- Service cover over the small circuit board in a nozzle actuator. It is the topmost face of a fire nozzle, so branches hit it first.
- Seat: a flat face, 59 × 89 mm, with a centred opening of 49 × 71 mm whose corners have a 6 mm radius.
- Threads in the seat: four M3, 7 mm deep, on a centred rectangle of 47 × 80 mm (47 along the short side).
- Gasket: rubber, 0.5 mm, squeezed to 0.4 mm.
- The board sits below the seat, but its leads loop up about 5 mm above it and must not be pinched.
- No limit on height within reason.
- Water jets to IP66, frost and sun.
- 400 needed a year.

Loose leads rise 5 mm above the seat, so a flat plate would pinch them. The lid is a 12 mm block hollowed 9 mm deep, which leaves a 3 mm roof against branches and 4 mm of slack over the leads.

The hollow repeats the opening below it, 49 × 71 mm with 6 mm corners. The whole sealing land is thus backed by full-height walls, 5 mm thick along the sides and 9 mm at the ends. These walls keep the gasket pressed over the 80 mm between screws.

The screws stand in the thicker end walls, outside the gasket's inner edge, so their holes don't lead into the dry room. Their heads sink into counterbores 6 mm deep and catch nothing. A 12 mm screw then reaches 5.6 mm into the case.

It is milled from 6061 bar, hollowed from the sealing side, and black anodised. The corners are cut off by 3.5 mm, and the top edge has a 1 mm chamfer.

CAD program (build123d, mm):

```python
"""Actuator lid. Its sealing side lies on z = 0, roof up; the seat's centre is at x = 23.5, y = -135.5."""

from math import radians, tan
from typing import NamedTuple
from build123d import *

LID_EDGE = 1
CASE = (91, 180)
CASE_X = (-46.5, 53)
TOP_X, TOP_T, TOP_ROOM, TOP_CORNER, TOP_SCREWS = (-6, CASE_X[1]), 12, 9, 3.5, [(x, z) for x in (0, 47) for z in (95.5, 175.5)]
POCKET_X = (-1, 17, 48)
POCKET_Z = (100, 171)
CUT = Mode.SUBTRACT


def contour(points, side=-1):
    """Corners (diameter, z) or (diameter, z, chamfer) of a turned piece, as (radius, z). side: -1 outside, 1 in a bore."""
    plain, out = [Vector(p[0] / 2, p[1]) for p in points], []
    plain = [plain[0] + Vector(side, 0), *plain, plain[-1] + Vector(side, 0)]
    for k, p in enumerate(points, 1):
        ways = [(plain[k + n] - plain[k]).normalized() * p[2] for n in (-1, 1)] if len(p) > 2 else [Vector()]
        out += [((plain[k] + way).X, (plain[k] + way).Y) for way in ways]
    return out


def outline(points, plane=Plane.XY):
    """A face from corners (x, y), or (x, y, radius) where they are rounded."""
    with BuildSketch() as shape:
        with BuildLine():
            Polyline([p[:2] for p in points], close=True)
        make_face()
        for x, y, radius in (p for p in points if len(p) > 2):
            fillet(shape.vertices().sort_by_distance((x, y, 0))[0], radius)
    face = shape.face()
    return plane * (face if face.normal_at().Z > 0 else -face)


def section(outside, inside=None):
    """Half section of a turned piece. Both contours run from the low end to the high one."""
    inside = contour(inside, 1) if inside else [(0, outside[0][1]), (0, outside[-1][1])]
    points = contour(outside) + inside[::-1]
    return outline([p for k, p in enumerate(points) if p != points[k - 1]], Plane.XZ)


class Drilled(NamedTuple):
    """A hole: full diameter to depth, then the drill's point. tap and thread: size and depth of its thread."""
    at: tuple
    along: tuple
    d: float
    depth: float
    tap: float = 0
    thread: float = 0
    point: float = 118

    def placed(self, place):
        start = (place * Pos(self.at)).position
        way = (place * Pos(Vector(self.at) + Vector(self.along))).position - start
        return self._replace(at=tuple(start), along=tuple(way))


def drills(holes):
    """What the drills and taps take out."""
    out = []
    for h in holes:
        steps = [(h.tap, -0.5), (h.tap, h.thread), (h.d, h.thread)] if h.tap else [(h.d, -0.5)]
        tip = h.depth + h.d / 2 / tan(radians(h.point / 2))
        shape = section([*steps, (h.d, h.depth), (0, round(tip, 4))])
        out.append(Plane(h.at, z_dir=h.along) * Solid.revolve(shape, 360, Axis.Z))
    return out


def pocket_outline(x0):
    return outline([(x0, -POCKET_Z[0], 6), (POCKET_X[2], -POCKET_Z[0], 6), (POCKET_X[2], -POCKET_Z[1], 6), (x0, -POCKET_Z[1], 6)])


def top_outline():
    with BuildSketch() as shape:
        add(outline([(TOP_X[0], -CASE[0]), (TOP_X[1], -CASE[0]), (TOP_X[1], -CASE[1]), (TOP_X[0], -CASE[1])]))
        chamfer(shape.vertices(), TOP_CORNER)
    return shape.face()


TOP_HOLES = [h for x, z in TOP_SCREWS for h in (Drilled((x, -z, TOP_T), (0, 0, -1), 3.4, TOP_T + 0.5), Drilled((x, -z, TOP_T), (0, 0, -1), 6, 6, point=180))]


def way(frame, *along):
    return [round(v, 5) for v in (frame * Pos(*along)).position - frame.position]


with BuildPart() as lid:
    extrude(top_outline(), TOP_T)
    chamfer(lid.faces().sort_by(Axis.Z)[-1].edges(), LID_EDGE)
    extrude(pocket_outline(POCKET_X[0]), TOP_ROOM, mode=CUT)
    add(drills(TOP_HOLES), mode=CUT)

result = lid.part
```
